The left rear leg of a dining chair, continuing upward to carry the chair's back. Positions are from the post's front face and the floor.

- Front face, on the centreline: a side-rail tenon 55.8 x 9.8 mm, 30 long, centred 375 up; a stretcher tenon 25.8 x 9.8, 20 long, 104 up.
- Inner face, 16 mm from the centreline: a stretcher tenon 40.8 x 9.8, 20 long, 20 back and 238 up; two 10 mm rail dowels entering 25, 14 back, 381 and 415 up.
- Same face: two slat tenons 49.8 x 9.8, 20 long, centred 37.5 back, 671.6 up and 51.1 back, 827 up, both leaning back 5 degrees.
- Load: 117 N m backward at the side rail, and 650 N down.
- Reach behind the front face: 125 mm at most.
- Indoor use; a hand-worked look.
- Plain jigs only, no bending forms.
- 300 a year, plus 300 mirrored.

The slat tenons lean 5 degrees, so the post must too. With no bending forms, I rout it from a straight cherry plank about 85 mm wide; at 5 degrees the grain still runs nearly along the post.

The section is 32 x 40 mm. The side rail's mortise, 10 wide and 31 deep, leaves 11 mm cheeks and 9 mm behind. Where the lower rail dowel's hole crosses it, 117 N m gives about 22 MPa, against roughly 85 MPa for cherry.

The lean starts at 450 mm, above the rail joints, through a bend of 500 mm radius at the back, which avoids a sharp corner. The foot kicks back 14 mm to stand further under the leaning top, and tapers to 30 mm.

The post ends at 940 mm. Its tip is cut away in front in an ogee, which starts over 30 mm above the top mortise so that the mortise keeps full-depth wood above it. Mortises are 1 mm deeper than their tenons, for glue. Five drawknife marks, 0.8 mm deep, give the front its hewn look.

The part in FreeCAD (millimetres):

```python
"""Left post."""

import math
import FreeCAD as App
import Part
from FreeCAD import Vector

HEIGHT = 940
FRAME_H = 410  # top of the side rails
LEG_W = 32
EDGE_R = 3  # eased edges
POST_D = 40
KNEE_Z, KNEE_R, LEAN = 450, 500, 5  # above the knee it leans back
FOOT_D, FOOT_H, FOOT_R, FOOT_KICK = 30, 72, 60, 14  # the foot kicks back
TIP_D, TIP_R = 22, 8
OGEE_DROP, OGEE_R = (50, 28), 20  # where the ogee starts and ends, below the tip
SLAT_H = 64
SLAT_UP, SLAT_PITCH, SLAT_BACK = 224, 156, 18  # middle of the lower tenon, from the knee and from the post's front
RAIL_T = 22
SIDE_RAIL_H = 70
REAR_RAIL_BACK = 3
FRONT_STRETCHER_H, FRONT_STRETCHER_Z = 55, 238
SIDE_STRETCHER_H, SIDE_STRETCHER_Z = 40, 104
TENON_T, TENON_L, SHOULDER = 10, 20, 7
RAIL_TENON_L = 30  # side rail into back post, where a dowel of the rear rail pins it
GLUE_ROOM = 1
DOWEL_D = 10
DOWEL_IN_LEG = 25
DOWEL_PITCH = 34  # between the rear rail's two dowels
BLOCK_T = 24
MARK_R, MARK_RAMP, MARK_RUN, MARK_REACH = 8, 1.2, 90, 60
MARK_DEPTH = 0.8
POST_MARKS = [115, 185, 220, 275, 345]  # above the knee
REAR_RAIL_Y = REAR_RAIL_BACK + RAIL_T / 2
SIDE_RAIL_Z, REAR_RAIL_Z = FRAME_H - SIDE_RAIL_H / 2, FRAME_H - BLOCK_T / 2
LEG_BORE = DOWEL_IN_LEG + GLUE_ROOM
SIN, COS = math.sin(math.radians(LEAN)), math.cos(math.radians(LEAN))
SLATS = [(SLAT_BACK, SLAT_UP + k * SLAT_PITCH) for k in range(2)]

UPRIGHT = Vector(0, 0, 1)
LEANING = Vector(0, SIN, COS)
INWARD = Vector(-1, 0, 0)
BACKWARD = Vector(0, 1, 0)


def above_knee(x, back, up):
    """A point on the leaning part, from the knee and from the post's front."""
    return Vector(x, back * COS + up * SIN, KNEE_Z + up * COS - back * SIN)


def slot(bottom, top, radius, depth):
    """A round-ended slot between two end centres, extruded by the vector depth."""
    along = (top - bottom).normalize() * radius
    side = depth.cross(along).normalize() * radius
    outline = [
        Part.LineSegment(bottom + side, top + side),
        Part.Arc(top + side, top + along, top - side),
        Part.LineSegment(top - side, bottom - side),
        Part.Arc(bottom - side, bottom - along, bottom + side),
    ]
    wire = Part.Wire([curve.toShape() for curve in outline])
    return Part.Face(wire).extrude(depth)


def mortise(middle, up, into, height, length):
    """Mortise for a piece of this height, with a tenon of this length."""
    reach = up * (height / 2 - SHOULDER - TENON_T / 2)
    return slot(middle - reach, middle + reach, TENON_T / 2, into * (length + GLUE_ROOM))


def drawknife(up):
    ramp = math.radians(MARK_RAMP)
    back = MARK_DEPTH - MARK_R
    return slot(
        above_knee(-MARK_REACH, back, up),
        above_knee(-MARK_REACH, back - MARK_RUN * math.sin(ramp), up + MARK_RUN * math.cos(ramp)),
        MARK_R,
        Vector(2 * MARK_REACH, 0, 0),
    )


def rounded(corners, radii):
    """A polygon with its own radius at each corner."""
    arcs = []
    for i, (corner, radius) in enumerate(zip(corners, radii)):
        before = (corners[i - 1] - corner).normalize()
        after = (corners[(i + 1) % len(corners)] - corner).normalize()
        half = before.getAngle(after) / 2
        setback = radius / math.tan(half)
        middle = corner + (before + after).normalize() * (radius / math.sin(half) - radius)
        arcs.append((corner + before * setback, middle, corner + after * setback))
    edges = []
    for i, arc in enumerate(arcs):
        edges.append(Part.LineSegment(arcs[i - 1][2], arc[0]).toShape())
        edges.append(Part.Arc(*arc).toShape())
    return Part.Face(Part.Wire(edges))


def post_outline():
    x = -LEG_W / 2
    top = (HEIGHT - KNEE_Z + (POST_D - TIP_D + TIP_R) * SIN) / COS
    tip = [
        (POST_D, top),
        (POST_D - TIP_D, top),
        (POST_D - TIP_D, top - OGEE_DROP[1]),
        (0, top - OGEE_DROP[0]),
    ]
    corners = [
        Vector(x, 0, FOOT_H),
        Vector(x, POST_D + FOOT_KICK - FOOT_D, 0),
        Vector(x, POST_D + FOOT_KICK, 0),
        Vector(x, POST_D, FOOT_H),
        Vector(x, POST_D, KNEE_Z - POST_D * math.tan(math.radians(LEAN / 2))),
    ]
    corners += [above_knee(x, u, v) for u, v in tip] + [Vector(x, 0, KNEE_Z)]
    return rounded(
        corners,
        [FOOT_R, EDGE_R + 1, EDGE_R + 1, FOOT_R, KNEE_R, TIP_R, TIP_R, OGEE_R, OGEE_R, KNEE_R + POST_D],
    )


post = post_outline().extrude(Vector(LEG_W, 0, 0))
side_edges = [edge for edge in post.Edges if edge.BoundBox.XLength < LEG_W / 2]
post = post.makeFillet(EDGE_R, side_edges)

for up in POST_MARKS:
    post = post.cut(drawknife(up))

mortises = [
    mortise(above_knee(LEG_W / 2, back, up), LEANING, INWARD, SLAT_H, TENON_L)
    for back, up in SLATS
]
mortises += [
    mortise(Vector(LEG_W / 2, POST_D / 2, FRONT_STRETCHER_Z), UPRIGHT, INWARD, FRONT_STRETCHER_H, TENON_L),
    mortise(Vector(0, 0, SIDE_STRETCHER_Z), UPRIGHT, BACKWARD, SIDE_STRETCHER_H, TENON_L),
    mortise(Vector(0, 0, SIDE_RAIL_Z), UPRIGHT, BACKWARD, SIDE_RAIL_H, RAIL_TENON_L),
]

dowels = [
    Part.makeCylinder(
        DOWEL_D / 2,
        LEG_BORE,
        Vector(LEG_W / 2, REAR_RAIL_Y, REAR_RAIL_Z + k * DOWEL_PITCH / 2),
        INWARD,
    )
    for k in (-1, 1)
]

for tool in mortises + dowels:
    post = post.cut(tool)

result = post.removeSplitter()
Part.show(result)
```
